A robot's laser scanner looks out through a slot that runs all round its base. The inside of this slot needs a clean dark lining that hides posts, cables and hoses and gives the laser little to reflect.

Measure from the robot's axis and from the top of the lower deck. The upper deck's underside is 44 mm up. Posts and grommets reach out to a radius of 139.5 mm. The scanner is 76 mm across, stands on the lower deck 196 mm ahead of the axis, and scans 29.5 mm up. The outer shell's lip leans inward: its inner face comes in to a radius of 248 mm at 2 mm above the deck, and ends at 246.9 mm, 3 mm up. Four M4 threads lie in the deck at a radius of 215 mm, at 45 degrees to the driving direction.

It carries nothing but a cleaning cloth. 200 a year.

It is a round hat without a crown: a flat ring on the deck and an upright core round the posts. That suits vacuum forming in one piece, and black ABS sheet needs no paint. The sheet is 2 mm thick, enough for a part that only gets wiped.

The core should be narrow, because it blinds the scanner. At its foot its outer radius is 150 mm, and it leans inward by 3.3 degrees so that it leaves the mould. At scan height its radius is 148.4 mm, which hides 2 x asin(148.4 / 196) = 98 degrees behind the scanner. The posts inside keep about 6 mm of room at the upper end.

The core ends 43 mm up, 1 mm below the upper deck, so it doesn't carry the deck. The ring's rim has a radius of 247.5 mm and tucks under the shell's lip. A 78 mm hole clears the scanner by 1 mm all round, and four 4.5 mm holes take the screws.

The part in FreeCAD (millimetres):

```python
"""Slot liner. Heights count from the floor: the lower deck's top is z = 289, the upper deck's underside z = 333. The robot's front is -y."""

import math
import FreeCAD as App
import Part
from FreeCAD import Vector

CLEARANCE = {3: 3.4, 4: 4.5, 6: 6.6, 8: 9}  # holes for metric screws
LINER_WALL, LINER_R, CORE_R = 2, 247.5, 150
LINER_SCREW_R = 215
LIDAR_DECK_TOP = 289
SKIRT_DECK_Z = 333
LIDAR_Y = -196
LIDAR_D = 76


def holes(d, places, depth=20):
    """Cylinders along the z of each place, as deep to either side."""
    return [Part.makeCylinder(d / 2, 2 * depth, place - Vector(0, 0, depth)) for place in places]


def ring(bearings, r, z=0):
    return [Vector(r * math.cos(math.radians(b)), r * math.sin(math.radians(b)), z) for b in bearings]


LINER_SCREWS = ring(range(45, 360, 90), LINER_SCREW_R, LIDAR_DECK_TOP + LINER_WALL)

# The core's wall leans inwards; both faces of its bend share one centre.
BEND_R = 3
FLANGE_TOP = LIDAR_DECK_TOP + LINER_WALL
LINER_TOP = SKIRT_DECK_Z - 1
LEAN = math.atan2(3, SKIRT_DECK_Z + 10 - FLANGE_TOP)
BEND_X = CORE_R + BEND_R * (1 - math.sin(LEAN)) / math.cos(LEAN)
BEND_Z = FLANGE_TOP + BEND_R


def bend(radius):
    """The start, middle and end of the bend's arc, from the flange to the wall."""
    angles = (1.5 * math.pi, 1.25 * math.pi + LEAN / 2, math.pi + LEAN)
    return [Vector(BEND_X + radius * math.cos(a), 0, BEND_Z + radius * math.sin(a)) for a in angles]


def wall_top(foot):
    """The point where the leaning line from the foot reaches the liner's top."""
    return Vector(foot.x - (LINER_TOP - foot.z) * math.tan(LEAN), 0, LINER_TOP)


upper = bend(BEND_R)
lower = bend(BEND_R + LINER_WALL)
upper_rim = Vector(LINER_R, 0, FLANGE_TOP)
lower_rim = Vector(LINER_R, 0, LIDAR_DECK_TOP)

section = Part.Wire([
    Part.makeLine(upper_rim, upper[0]),
    Part.Arc(*upper).toShape(),
    Part.makeLine(upper[2], wall_top(upper[2])),
    Part.makeLine(wall_top(upper[2]), wall_top(lower[2])),
    Part.makeLine(wall_top(lower[2]), lower[2]),
    Part.Arc(*lower[::-1]).toShape(),
    Part.makeLine(lower[0], lower_rim),
    Part.makeLine(lower_rim, upper_rim),
])

liner = Part.Face(section).revolve(Vector(0, 0, 0), Vector(0, 0, 1), 360)
liner = liner.cut(holes(LIDAR_D + 2, [Vector(0, LIDAR_Y, LIDAR_DECK_TOP)]))
liner = liner.cut(holes(CLEARANCE[4], LINER_SCREWS))

result = liner
Part.show(result)
```
